The driver needs to see a rover's gripper from the side. Please design the bracket for a small camera that looks forward along the hand. We need one.

Measure along the hand from the wrist, and outward from the hand's axis.
- Hand: its flat side is 29 mm out. Two M4 threads lie behind it at 175 mm, one 12 mm below the axis and one 23 mm above. Another bracket's foot, 3 mm thick and with a 6.2 mm hole, already lies on the upper one.
- Fingers: they start at about 280 mm and roll endlessly round the axis. They sweep a radius of 67 mm up to 300 mm, and about 77 mm farther on.
- Camera: 28 × 28 × 24 mm and 25 g, with a 14 mm lens on its front. Two M3 threads in the front lie on a diagonal, 10 mm from the middle both ways.

Expect shaking, dust and the odd bump.

The rolling fingers set the shape: the bracket starts 32 mm from the axis and must have cleared 67 mm before it reaches them. So it leans out at 30° from a flat foot, then runs level to the camera. Its nearest point beside the fingers is 75 mm from the axis, which leaves about 8 mm.

Such a shape would take several bends in sheet. Sintered in PA12 it is one light piece without a tool, and the camera weighs little.

Foot and arm are about 5 mm thick. The foot is up to 61 mm high, and the arm tapers to 34 mm at the camera. A round pad 3 mm high under the lower hole makes up for the other bracket's foot, so the arm sits straight.

The foot's holes are 6.2 mm, for steel sleeves that take the screws' clamping past the nylon. The camera sits behind a 3 mm wall with a 14.5 mm hole for its lens and two 3.4 mm screw holes.

The part in CadQuery (millimetres):

```python
"""Side camera arm. Leans out from the hand, so that the fingers roll past its camera.

X runs along the hand from the wrist, and Y upward from the hand's axis; outward is -Z.
"""

import cadquery as cq

SIDES = (-1, 1)
CLEAR = {3: 3.4, 4: 4.5, 5: 5.5, 6: 6.6}
COVER_FACE = 25
PLATE = 4
ROLL_START = 160
ROLL_LENGTH = 30
ROLL_SIDE_SCREWS = (-12, 23)
ROLL_MIDDLE = ROLL_START + ROLL_LENGTH / 2
CLAMP_SLEEVE_D = 6
SIDE_CAMERA = (288, -24, -96)
SIDE_ARM = 5
SMALL_CAMERA_SCREW = 10


def rounded(points, height):
    """A prism up or down from XY, from (x, y); a third number is the radius at that corner."""
    body = cq.Workplane("XY").polyline([p[:2] for p in points]).close().extrude(height)
    for px, py, radius in (p for p in points if len(p) > 2):
        corner = cq.selectors.NearestToPointSelector((px, py, height / 2))
        body = body.edges("|Z").edges(corner).fillet(radius)
    return body


x, y, z = SIDE_CAMERA
root = -(COVER_FACE + PLATE + 3)

arm = (
    cq.Workplane("XZ")
    .polyline([(148, root), (188, root), (x - 26, z + 16 + SIDE_ARM), (x + 3, z + 16 + SIDE_ARM), (x + 3, z - 16), (x, z - 16), (x, z + 16),
               (x - 27, z + 16), (187, root - SIDE_ARM), (148, root - SIDE_ARM)])
    .close()
    .extrude(60, both=True)
)
outline = rounded([(148, -24, 6), (x - 30, y - 17, 30), (x + 10, y - 17), (x + 10, y + 17), (x - 10, y + 17, 30), (186, 31, 12), (148, 31, 14)], 2 * z)
arm = arm.intersect(outline)

pad = cq.Workplane("XY", origin=(ROLL_MIDDLE, ROLL_SIDE_SCREWS[0], root)).circle(7).extrude(3)
arm = arm.union(pad)

sleeves = (
    cq.Workplane("XY", origin=(0, 0, root - SIDE_ARM))
    .pushPoints([(ROLL_MIDDLE, v) for v in ROLL_SIDE_SCREWS])
    .circle((CLAMP_SLEEVE_D + 0.2) / 2)
    .extrude(SIDE_ARM + 3)
)
camera = (
    cq.Workplane("YZ", origin=SIDE_CAMERA)
    .circle(14.5 / 2)
    .extrude(3)
)
camera_screws = (
    cq.Workplane("YZ", origin=SIDE_CAMERA)
    .pushPoints([(side * SMALL_CAMERA_SCREW, side * SMALL_CAMERA_SCREW) for side in SIDES])
    .circle(CLEAR[3] / 2)
    .extrude(3)
)

result = arm.cut(sleeves).cut(camera).cut(camera_screws)
```
